The post links the main diaphragm of a gas regulator to the lever that works its valve. It also carries the relief valve. Heights are from the diaphragm's underside, with the post at its lowest.

- Diaphragm: 0.8 mm rubber, 6.8 mm hole, sealed against the post from below. Two lugs, 1.9 mm wide, reach in to 2.4 mm radius and must stop the post turning.
- Above it, a plate with a 6.8 mm hole slides on the post. A spring, 6.9 mm inside, stands on the plate and needs centring.
- A 0.8 mm cup with a 3.7 mm hole sits at +7.1 mm and stays fixed to the post.
- Relief gas needs 12 mm² through the diaphragm's hole.
- Lever fork: tines 3.2 mm apart, 5.6 mm over both, with a slot that ends 3.5 mm past the post's axis and round ends 2.8 mm high centred at −7.3 mm. It is already in place when the post comes down, and holds the post with up to 11 N.
- Guides: a 2.2 mm bore from −10.8 mm down, under a flat roof where the post rests; a 2.8 mm hole at +14.5 to +16 mm.
- Lift 3.3 mm in work; a lid lies at +21.9 mm.
- 300,000 a year.

So many functions on one axis suit a zinc die casting, tumbled, with a slide for the notches.

The diaphragm seals on a 10 mm flange. Above it, four ribs on a 3.9 mm core reach 6.4 mm across. They centre plate and spring, the lugs lie between them, and about 14 mm² stays open for relief gas. A 3.6 mm collar passes through the cup and is riveted over it to a 4.6 mm head.

Below the flange is a flat bar, 6.2 × 2.5 mm. Edge on, it drops between the tines; a quarter turn brings them into two notches 3 mm high, with 0.2 mm of play. The bar tapers by 1° a side, so the neck left between the notches is 1.9 × 2.25 mm at its thinnest, and 11 N gives it 2.6 MPa.

The bar's end rests on the roof. A stem tapering from 2 to 1.8 mm runs in the lower guide, and one of 2.6 to 2.4 mm in the upper.

The model, in OpenSCAD:

```openscad
/* Post. */

$fn = 96;

DRAFT = 1;
ROOF_Z = 55.7;
PIVOT_Z = 62.5;
TIP_D = 2.8;
POST_STROKE = 3.3;
POST_Z = 66.5;
POST_FLANGE_R = 5;
POST_FLANGE_T = 1.5;
RIVET_D = 3.6;
POST_D = 3.9;
POST_RIB_W = 1.3;
POST_RIB_R = 3.2;
POST_BAR_W = 6.2;
POST_BAR_T = 2.5;
POST_NECK = 1.9;
HOOK_H = TIP_D + 0.2;
CUP_T = 0.8;
GUIDE_D = 2;
GUIDE_L = 7;
PILOT_D = 2.5;
PILOT_TOP = 83.7;
CUP_Z = 73.6;  // the cup's underside

eps = 0.01;

// A rounded rectangle in plan, drawn up or down from z; its sides lean in by the angle.
// It reaches eps back beyond z, into the body it stands on.
module drafted(z, width, length, radius, height, angle = DRAFT) {
    h = abs(height);
    translate([0, 0, z + height])
        mirror([0, 0, height > 0 ? 1 : 0])
            hull()
                for (x = [-1, 1], y = [-1, 1])
                    translate([x * (width / 2 - radius), y * (length / 2 - radius), 0])
                        cylinder(h = h + eps, r1 = radius - h * tan(angle), r2 = radius + eps * tan(angle));
}

// The notches either side of the post's neck: the lever's tines lie in them after a quarter turn of the post.
module hook_room() {
    for (side = [-1, 1])
        translate([
            side * (POST_NECK + POST_BAR_W / 2) / 2 - POST_BAR_W / 4,
            -POST_BAR_T,
            PIVOT_Z - POST_STROKE - POST_Z - HOOK_H / 2
        ])
            cube([POST_BAR_W / 2, 40, HOOK_H]);
}

// Arc that rounds an upper outer corner of a profile; the side below it leans in by the angle.
function rounded(corner, radius, lean = 0, steps = 24) =
    let (centre = corner - radius * [(1 - sin(lean)) / cos(lean), 1])
    [for (i = [0:steps])
        let (a = lean + (90 - lean) * i / steps)
        centre + radius * [cos(a), sin(a)]];

riveted = true;

shoulder = CUP_Z - POST_Z;
foot = ROOF_Z - POST_Z;
tip = PILOT_TOP - POST_Z;
r = RIVET_D / 2;
pilot_r = PILOT_D / 2 + 0.05;
neck = shoulder + CUP_T;
head_top = neck + (riveted ? 0.6 : 1.3);
head = riveted
    ? concat(
        [[r, neck], [r + 0.5, neck]],
        rounded([r + 0.5, head_top], 0.4),  // the head's upper rim
        [[pilot_r, head_top]]
    )
    : [[r, head_top], [pilot_r, head_top]];

module turned() {
    rotate_extrude()
        polygon(concat(
            [
                [0, -POST_FLANGE_T], [POST_FLANGE_R, -POST_FLANGE_T], [POST_FLANGE_R, 0],
                [POST_D / 2 + 0.1, 0], [POST_D / 2, shoulder], [r, shoulder]
            ],
            head,
            rounded([pilot_r - 0.1, tip], 0.4, atan(0.1 / (tip - head_top))),
            [[0, tip]]
        ));
}

module post() {
    difference() {
        union() {
            turned();

            // ribs that centre plate and relief spring
            drafted(0, POST_RIB_W, 2 * POST_RIB_R, 0.3, shoulder, 0.7);
            drafted(0, 2 * POST_RIB_R, POST_RIB_W, 0.3, shoulder, 0.7);

            drafted(-POST_FLANGE_T, POST_BAR_W, POST_BAR_T, 0.6, foot + POST_FLANGE_T);
            translate([0, 0, foot - GUIDE_L])
                cylinder(h = GUIDE_L + eps, r1 = GUIDE_D / 2 - 0.1, r2 = GUIDE_D / 2);
        }
        hook_room();
    }
}

post();
```
